At the top of a pool robot, 15 m³/h of water must leave toward the tail through a grille that costs no more than 1 kPa and has no gap over 6 mm. Measured with x from the middle, y toward the tail and z from the floor, the duct beneath widens from 86 mm at y = -65 to 106 mm at y = 134 and ends at z = 232; a cover overlaps the grille's front edge near y = 40, the lid's brow meets it at y = 151 and z = 263, and screws of 3.5 mm come up at (±62, 108) through a deck whose top is at z = 235. Nothing may stand above z = 270, sunlight is constant, and 40,000 a year are wanted.

The pressure limit sets the open area. Thirteen slats leave twelve gaps that widen from 2.5 mm at the front to 4.6 mm at the rear over a length of 77.5 mm: about 3,300 mm². At 4.2 litres a second the water leaves at 1.3 m/s, and that speed alone costs 0.8 kPa. If the slats' lower edges were sharp, the water's entry between them would cost another 0.1 to 0.4 kPa, and the grille, at 0.9 to 1.2 kPa, could miss the limit by a fifth. So those edges are rounded to a radius of 0.7 mm: the entry then costs under 0.1 kPa, and the whole grille about 0.9 kPa. No gap comes near 6 mm.

The floor is a 3 mm ramp that climbs from under the cover to the lid's brow, so the jet is led out toward the tail. The slats fan out with the duct. Above their rounded edges they are 1.8 mm thick in front and 2.1 mm behind, and they stand up to 3.2 mm above the ramp, with their tops held to z = 264.7.

Walls under the ramp carry the duct on from the deck, and two bosses take the screws from below, so no fixing shows. ASA bears the sun. The slats taper upward, and in the gaps the halves of the injection mould meet where the rounding ends, so both release them.

CAD program (CadQuery, mm):

```python
"""Outlet grille."""

import math
import cadquery as cq

SIDES = (1, -1)  # left, right
WALL = 3
DRAFT, FINE = 1.0, 0.55  # the fine draft is for seats, bores and deep ribs
PILOT = {2.9: 2.3, 3.5: 2.8, 4.2: 3.3}  # core holes for the thread-forming screws
WAIST_Z = 176
LID_FLOOR_Z = 232
WAIST = [(x, y, WAIST_Z) for x, y in [(0, -208), (50, -207.5), (96, -204), (134, -194), (157, -177), (170, -148), (173, -90), (170, 0), (165, 90), (158, 148), (136, 184),
                                      (80, 197), (0, 200)]]
BROW = [(0, -140), (33, -140), (62, -138), (86, -134), (99, -125), (106, -110), (108, -78), (101, 0), (93, 85), (87, 118), (72, 139), (42, 148), (0, 151)]
CROWN_Z, CROWN_RISE, CROWN_SAG, CROWN_R = 259, 0.08, 0.00027, 750
RAMP_Y, RAMP_Z, RAMP_SAG, RAMP_R, RAMP_FRONT = 148, 263.4, 0.0014, 600, 40  # the scoop's floor rises to the lid's brow
SLATS, SLAT_RISE, SLAT_TOP, SLAT_RUN = 13, 3.2, 264.7, 11  # they run on past the slots
SLAT_FOOT, SLAT_EDGE_R = 240, 0.7  # the height from which they taper, and the radius that eases the water in between them
SLAT_ENDS = [(26, 54, 2), (40, 131.5, 2.5)]  # at the slots' front and rear: the outermost slat's x, y and thickness at SLAT_FOOT
GRILLE_SCREW = (62, 108)
DUCT_Y = (-65, 134)
DUCT_HALF = (43, 53)


def slope(degrees):
    return math.tan(math.radians(degrees))


def both(points):
    """The points and their mirror images across the middle."""
    return [(s * p[0], *p[1:]) for p in points for s in SIDES]


def peg(d, z0, z1, at=(0, 0), draft=DRAFT):
    """A round boss, d across at z0, that narrows toward z1."""
    length = z1 - z0
    return cq.Solid.makeCone(d / 2, d / 2 - length * slope(draft), length, cq.Vector(*at, z0))


def drafted(points, z0, z1, draft=DRAFT):
    """A plan outline, true at z0, drawn toward z1 with draft."""
    solid = cq.Workplane("XY").polyline(points).close().extrude(abs(z1 - z0), taper=draft)
    return (solid if z1 > z0 else solid.mirror("XY")).translate((0, 0, z0))


def pilot(size, z0, z1, at=(0, 0)):
    """The core hole for a thread-forming screw, with its lead-in."""
    r = PILOT[size] / 2 + 0.05
    profile = [(0, z0), (r + 0.4, z0), (r, z0 + 0.6), (r - (z1 - z0) * slope(FINE), z1), (0, z1)]
    return cq.Workplane("XZ", origin=(*at, 0)).polyline(profile).close().revolve(360, (0, 0, 0), (0, 1, 0))


def knots(half):
    """Distances from the nose to each station, round the left side and back along the right."""
    ring = [*half, *[(-p[0], *p[1:]) for p in half[-2::-1]]]
    steps = [0.0]
    for a, b in zip(ring, ring[1:]):
        steps.append(steps[-1] + math.dist(a, b))
    return steps


KNOTS, BREAKS = knots(WAIST), [3, 6, 9, 11, 13, 15, 18, 21, 27]


def stretches(half):
    """The closed, smooth outline through a half's stations and their mirror images, as eight curves: nose, corners, sides and tail."""
    points = [cq.Vector(*p) for p in [*half, *[(-x, y, z) for x, y, z in half[-2:0:-1]]]]
    curve = cq.Edge.makeSpline(points, periodic=True, parameters=KNOTS)._geomAdaptor()
    edges = []
    for a, b in zip(BREAKS, BREAKS[1:]):
        run = range(a, b + 1)
        edges.append(cq.Edge.makeSpline(
            [points[k % 24] for k in run],
            tangents=[cq.Vector(curve.DN(KNOTS[k % 24], 1)) for k in (a, b)],
            parameters=[KNOTS[k % 24] + KNOTS[-1] * (k // 24) for k in run],
            scale=False,
        ))
    return edges


def skin(halves):
    """Ruled faces from each outline to the next."""
    rings = [stretches(half) for half in halves]
    return [cq.Face.makeRuledSurface(a, b) for low, high in zip(rings, rings[1:]) for a, b in zip(low, high)]


def tangent(half, k):
    if k in (0, len(half) - 1):
        return cq.Vector(1 if k == 0 else -1, 0, 0)
    before, here, after = [cq.Vector(*p) for p in half[k - 1:k + 2]]
    return (after - here).normalized() + (here - before).normalized()


def grown(half, by, z=None, up=0):
    """The stations moved outward in plan, and set to a height or raised."""
    out = []
    for k, p in enumerate(half):
        t = tangent(half, k)
        moved = cq.Vector(*p) + cq.Vector(t.y, -t.x, 0).normalized() * by
        out.append((moved.x, moved.y, moved.z + up if z is None else z))
    return out


def smooth_body(halves):
    caps = [cq.Face.makeFromWires(cq.Wire.assembleEdges(stretches(half))) for half in (halves[0], halves[-1])]
    return cq.Workplane(obj=cq.Solid.makeSolid(cq.Shell.makeShell([*skin(halves), *caps])))


def crown_z(x, y):
    return CROWN_Z + CROWN_RISE * y - CROWN_SAG * y * y - x * x / (2 * CROWN_R)


def ramp_z(x, y):
    return RAMP_Z - RAMP_SAG * (y - RAMP_Y) ** 2 - x * x / (2 * RAMP_R)


def ramp(drop=0, depth=120):
    """A layer under the floor of the outlet's scoop, lowered by drop; the floor is a parabola both ways."""
    points = [[cq.Vector(x, y, ramp_z(x, y) - drop) for x in range(-130, 131, 20)] for y in range(20, 171, 10)]
    floor = cq.Face.makeSplineApprox(points, tol=1e-3, minDeg=3, maxDeg=8)
    return cq.Workplane(obj=cq.Solid.extrudeLinear(floor, cq.Vector(0, 0, -depth)))


LID_EDGE = [(x, y, ramp_z(x, y) + 2 - x / 70 if y > 130 else crown_z(x, y) - WALL - 0.6) for x, y in BROW]
LID_FLOOR = [(0.8 * x, 0.93 * y, LID_FLOOR_Z + WALL) for x, y in BROW]


def duct_plan(out=0, front=0):
    (y0, y1), (w0, w1) = DUCT_Y, DUCT_HALF
    half = [(w0 + out + (w1 - w0) * (y - y0) / (y1 - y0), y) for y in (y0 - front, y1 + out)]
    return [*half, *[(-x, y) for x, y in half[::-1]]]


def duct_walls():
    """The upper part of the duct, which hangs from the cover and from the grille."""
    return drafted(duct_plan(0.3), 280, LID_FLOOR_Z + 0.2, FINE).cut(drafted(duct_plan(-1.6, -1.4), LID_FLOOR_Z, 281, FINE))


def grille_plan():
    """Narrow in front, where it lies under the cover; wider than the lid's brow behind, so that the brow sets the edge there."""
    half = [(52, RAMP_FRONT - 0.4), (54.5, 82), (105, 94), (105, 165)]
    return [(s * x, y) for s in SIDES for x, y in half[::s]]


def grille_seat(play=0.4):
    """The room within the lid shell's brow."""
    brim = grown(LID_EDGE, -play)
    return smooth_body([grown(LID_FLOOR, -play - 1.5, up=-1), brim, grown(brim, 6, 275)])


def slat_plan(k):
    front, rear = [cq.Vector(*end) for end in SLAT_ENDS]
    length = rear.y - front.y
    ends = [(front + (rear - front) * (run / length)).toTuple() for run in (-3, length + SLAT_RUN)]
    return [(x * (2 * k / (SLATS - 1) - 1) + s * thick / 2, y) for s in SIDES for x, y, thick in ends[::s]]


def slat(k):
    """It tapers upward, and both its lower edges are rounded."""
    bar = drafted(slat_plan(k), SLAT_FOOT, 270, FINE).intersect(ramp(-SLAT_RISE, SLAT_RISE + WALL - 0.2))
    long_edges = bar.edges().sort(lambda e: e.Length())[-4:]
    return long_edges.sort(lambda e: e.Center().z)[:2].fillet(SLAT_EDGE_R)


def grille_opening():
    """It widens upward from the slots' outline at SLAT_FOOT."""
    height = 270 - SLAT_FOOT
    return (
        cq.Workplane("XY")
        .polyline([(s * x, y) for s in SIDES for x, y, _ in SLAT_ENDS[::s]])
        .close()
        .offset2D(height * slope(FINE), "intersection")
        .extrude(height, taper=FINE)
        .mirror("XY")
        .translate((0, 0, 270))
    )


def make_outlet_grille():
    """The floor of the outlet's scoop, a hollow in the cover that opens toward the tail: it climbs from under the cover to the lid's brow, and its slats fan out and stand above it."""
    (_, front, _), (_, rear, _) = SLAT_ENDS
    low, end = ramp_z(0, front), rear + SLAT_RUN
    side = (
        cq.Workplane("YZ")
        .polyline([(front - 2.8, low - 1.5), (front + 20, SLAT_TOP), (end - 7, SLAT_TOP), (end - 0.3, SLAT_TOP - 5), (end - 0.3, 230), (front - 2.8, 230)])
        .close()
        .extrude(60, both=True)
    )
    slats = cq.Workplane("XY").newObject([slat(k).intersect(side).val() for k in range(SLATS)])

    under = duct_walls()
    for at in both([GRILLE_SCREW]):
        under = under.union(cq.Workplane(obj=peg(7.4, LID_FLOOR_Z + WALL, 280, at, -FINE)))
    under = under.intersect(ramp(WALL / 2))

    grille = (
        ramp(0, WALL)
        .intersect(grille_seat())
        .union(under)
        .intersect(drafted(grille_plan(), 270, 225))
        .cut(grille_opening())
    )
    for at in both([GRILLE_SCREW]):
        grille = grille.cut(pilot(3.5, LID_FLOOR_Z + WALL, ramp_z(*at) - 2.2, at))
    return grille.union(slats)


result = make_outlet_grille()
```
